- Stands behind the impeller of a waterjet on a rescue buoy. It takes the swirl out of the water and carries the shaft's rear end.
- Datum: the axis, and the rear face of the pump body. Distances run aft.
- Pump body: bore 78 mm, outside 85 mm, recess 81.4 mm across and 1.6 mm deep. It has M4 threads on the four diagonals, 47 mm from the axis.
- Impeller hub: 35 mm across, ending 3 mm ahead of the datum.
- Shaft: a 6 mm journal that ends at 13.5 mm. It runs in a 696 bearing (15 x 5) behind a 16 x 7 lip seal, and floats lengthwise.
- A shell wall 3 mm thick, with an 85 mm hole, is clamped by the same four screws. Its front face lies at 27 mm.
- Swirl torque: up to 2.8 N m. Impellers of either hand must suit it.
- Sandy salt water.
- Yearly need: 2,000.

Ring, vanes and hub are moulded in one piece of PA6-GF30, so nothing has to be aligned. Seal and bearing seats are then bored together, since moulding alone won't hold a bearing fit.

Four straight vanes stand on the diagonals. Being straight, they serve both directions of rotation. Each takes about 2,800 / 28 / 4 = 25 N. They thin from 2 to 1.4 mm toward the stern, for draft.

The hub carries on the impeller's 35 mm and closes in a cone, so that the flow doesn't break off behind a blunt end. An annular hollow from the front separates its skin from the bearing sleeve. It keeps the skin near 3 mm; the sleeve grows from 2.5 mm round the seal to 4.5 mm behind the bearing.

A spigot of 81.2 mm centres the ring in the pump body. Four columns guide the screws and end at 27 mm, where the shell's wall rests on them. The ring itself runs on to 30 mm and fills the shell's hole.

The part in build123d (millimetres):

```python
"""Outlet. Ring, four vanes, and the hub with the seats of a lip seal and of the shaft's rear bearing. X runs aft along the axis; the pump body's rear face lies at X = 182."""

import math
from build123d import *

POD_WALL = 3
BORE_D, BARREL_D, PUMP_END, OUTLET_END, OUTLET_SCREW_R = 78, 85, 182, 212, 47
LUG_R = OUTLET_SCREW_R - 1  # the middle of a screw column
HUB_D, CONE_TIP, VANE = 35, 228, 2
HUB_BEARING = (6, 15, 5)
HUB_SEAL = (6, 16, 7)
HUB_BEARING_AT = PUMP_END + HUB_SEAL[2] + 0.3


def turned(profile, axis=Axis.X):
    """A solid of revolution from corners (along the axis, diameter)."""
    corners = [(a, d / 2, 0) if axis == Axis.X else (d / 2, 0, a) for a, d in profile]
    return Solid.revolve(Face(Wire.make_polygon(corners)), 360, axis)


def across(x, y=0.0, z=0.0, way=1):
    """A plane that faces aft, or forward."""
    return Plane((x, y, z), x_dir=(0, way, 0), z_dir=(way, 0, 0))


def ring_of(count, radius, start=45):
    return [(radius * math.cos(math.radians(start + 360 * k / count)), radius * math.sin(math.radians(start + 360 * k / count))) for k in range(count)]


def post(plane, d, height, taper=1.0):
    """A boss or peg that stands on the plane and narrows by its draft."""
    return plane * Solid.make_cone(d / 2, d / 2 - height * math.tan(math.radians(taper)), height)


def lofted(*sections):
    """A ruled solid through polygons, each given as x and its corners (y, z)."""
    return Solid.make_loft([Wire.make_polygon([(x, y, z) for y, z in corners]) for x, corners in sections], ruled=True)


def oblong(y, half, low, high):
    return [(y - half, low), (y + half, low), (y + half, high), (y - half, high)]


def lug(x, angle, length):
    """A screw column on the outside of the ring, from x aft."""
    with BuildPart() as column:
        with BuildSketch(across(x)), PolarLocations(LUG_R, 1, angle):
            SlotCenterToCenter(2, 9.6)
        extrude(amount=length, taper=0.55)
    return column.part


HUB_SEATS = [(PUMP_END, HUB_SEAL[1] + 0.2), (PUMP_END + 0.25, HUB_SEAL[1] - 0.3), (PUMP_END + 0.5, HUB_SEAL[1] - 0.3), (PUMP_END + 1, HUB_SEAL[1]), (HUB_BEARING_AT, HUB_SEAL[1]),
             (HUB_BEARING_AT, HUB_BEARING[1]), (HUB_BEARING_AT + HUB_BEARING[2], HUB_BEARING[1]), (HUB_BEARING_AT + HUB_BEARING[2], 13.2)]


def filled(outline, axis=Axis.X):
    """All that lies between a turned outline and its axis."""
    return turned([(outline[0][0], 0), *outline, (outline[-1][0], 0)], axis)


r, shoulder = HUB_D / 2, CONE_TIP - 23
with BuildPart() as outlet:
    with BuildSketch():
        with BuildLine():
            Polyline((CONE_TIP, 0), (PUMP_END, 0), (PUMP_END, r), (shoulder, r - 0.25))
            Spline((shoulder, r - 0.25), (shoulder + 14, r - 5.5), (CONE_TIP, 0), tangents=((1, -0.02), (0.3, -1)))
        make_face()
    revolve(axis=Axis.X)
    add(turned([(PUMP_END, 21), (PUMP_END, HUB_D - 6), (shoulder, HUB_D - 6.5), (shoulder + 9, 24), (shoulder + 9, 21.7)]), mode=Mode.SUBTRACT)
    add(filled([*HUB_SEATS, (CONE_TIP - 9, 12.7), (CONE_TIP - 3.5, 3)]), mode=Mode.SUBTRACT)
    add(turned([(PUMP_END - 1.5, BORE_D), (PUMP_END - 1.5, BORE_D + 3.2), (PUMP_END, BORE_D + 3.2), (PUMP_END, BARREL_D), (OUTLET_END, BARREL_D - 0.6), (OUTLET_END, BORE_D + 0.6)]))
    vane = lofted((PUMP_END, oblong(0, VANE / 2, r - 1.5, BORE_D / 2 + 1)), (shoulder + 4, oblong(0, VANE / 2 - 0.3, r - 1.5, BORE_D / 2 + 1)))
    for k, (y, z) in enumerate(ring_of(4, OUTLET_SCREW_R)):
        add([vane.rotate(Axis.X, 45 + 90 * k), lug(PUMP_END, 45 + 90 * k, OUTLET_END - POD_WALL - PUMP_END)])
        add(post(across(OUTLET_END, y, z, -1), 5.1, OUTLET_END - PUMP_END, 0.6), mode=Mode.SUBTRACT)

result = outlet.part
```
